- Three of these hold a resolver's stator in a motor's rear shield. Loosened, they must let it turn to any angle while its zero is set.
- Resolver: rim 37 diameter and 3.5 thick; above the rim its body is 33.6 diameter.
- The rim's upper face stands 0.5 above the shield's face.
- Shield: M2.5 threads on 21 radius, 120 degrees apart; washers under the heads are 4.8 outside.
- A cover with a 55 bore closes over them.
- The rim must be gripped every time, in spite of tolerances.
- Vacuum, bake-outs at 180 °C. 900 a year.

A round clamp can't be put on at a wrong angle, and it can be turned and drilled on the bar and parted off in one go. 304 is clean in vacuum and needs only tumbling and passivating.

The brim is 8 diameter and 1.5 thick. From its screw at 21 radius it reaches in to 17, so it covers the rim by 1.5 and clears the resolver's body by 0.2. Outwards it ends at 25, inside the cover.

Under the brim is a foot, 4.8 diameter, which just passes the rim's edge. It is 0.2 ±0.05 high where the step is 0.5. At these sizes it is 0.3 short of the shield, so the clamp tips onto its heel and presses on the rim. A foot of 0.4 would be 0.1 short, which is too little for the tolerances: with 0.1 either way on the rim's thickness and on the depth of its seat, the step can be only 0.3, and that foot would then hold the brim 0.1 off the rim. The lower foot is still at least 0.05 short there. The hole is 2.9, which gives the screw room for that tilt: it is about 6 degrees at most, and takes 0.2 of the screw's 0.4 play.

The part in build123d (millimetres):

```python
"""Resolver clamp. The brim bears on the resolver's rim; at nominal sizes the foot is 0.3 short of the shield, so the clamp tips onto its heel and grips."""

from build123d import *

CLEARANCE = {2.5: 2.9, 3: 3.4}
SMALL_SCREW = 2.5
CLAMP_D, CLAMP_T, CLAMP_FOOT_D, CLAMP_FOOT_H = 8, 1.5, 4.8, 0.2  # the foot's height is held to 0.05 either way, so that it stays short of the shield at the least step, 0.3
LOW = (Align.CENTER, Align.CENTER, Align.MIN)
HIGH = (Align.CENTER, Align.CENTER, Align.MAX)

with BuildPart() as clamp:
    Cylinder(CLAMP_D / 2, CLAMP_T, align=LOW)
    Cylinder(CLAMP_FOOT_D / 2, CLAMP_FOOT_H, align=HIGH)
    Hole(CLEARANCE[SMALL_SCREW] / 2)

result = clamp.part
```
